- Runs along the top of the lower door's opening in a cabinet front and holds that door's upper pivot.
- Opening: 658 mm wide, in a 1 mm steel skin. Only an 87 mm band of skin remains above it, below another large opening.
- Door: its top edge is 4 mm below the opening's edge. The pivot is upright, 302 mm to the right of the middle and 10 mm behind the skin's face.
- Pivot bush: plastic, snapped from below into a 9 mm hole. Its flange is 3 mm thick and its neck takes 1.3 mm of coated sheet.
- At the left end a door jamb comes up to the underside; its lip starts 22 mm behind the skin's face.
- Load: 125 N sideways at the bush. This is a hand leaning with 100 N on the open door's free edge, 629 mm out, plus the 4 kg door, with 607 mm between upper and lower bush.
- Yearly need: 60.

Two jobs meet here: a seat for the pivot bush, and support for a thin band of skin over a wide opening. An angle of 1 mm DC01, laser cut and bent once, does both.

The upright leg is 20 mm high and is welded to the back of the skin. The level leg reaches 22 mm behind the skin's face, as far as the lip of the jamb that meets it, and stiffens the band along all 658 mm. It lies in line with the opening's edge, so the 4 mm above the door holds the bush's 3 mm flange and 1 mm of play.

Sheet of 1 mm, with powder on both faces, fits the bush's 1.3 mm neck. The side load presses on the hole's edge with 125 N / (9 x 1 mm) = 14 MPa, which the steel hardly notices. Behind the hole 7.5 mm of sheet remains.

The model, in CadQuery:

```python
"""Lintel."""

import cadquery as cq

SKIN = 1
REBATE = 22
LINTEL_LAP = 20
LOWER_W = 654
LOWER_GAP = 2
LOWER_OPENING = LOWER_W / 2 + LOWER_GAP
PIVOT_IN = 25
PIVOT_DEEP = 10
BUSH_D = 9

# The section of a bent sheet. The inside radius is SKIN.
lintel = (
    cq.Workplane("YZ")
    .moveTo(SKIN, LINTEL_LAP)
    .lineTo(SKIN, 2 * SKIN)
    .tangentArcPoint((3 * SKIN, 0), relative=False)
    .lineTo(REBATE, 0)
    .lineTo(REBATE, SKIN)
    .lineTo(3 * SKIN, SKIN)
    .tangentArcPoint((2 * SKIN, 2 * SKIN), relative=False)
    .lineTo(2 * SKIN, LINTEL_LAP)
    .close()
    .extrude(LOWER_OPENING, both=True)
)

bush = (
    cq.Workplane("XY")
    .center(LOWER_W / 2 - PIVOT_IN, PIVOT_DEEP)
    .circle(BUSH_D / 2)
    .extrude(SKIN)
)

result = lintel.cut(bush)
```
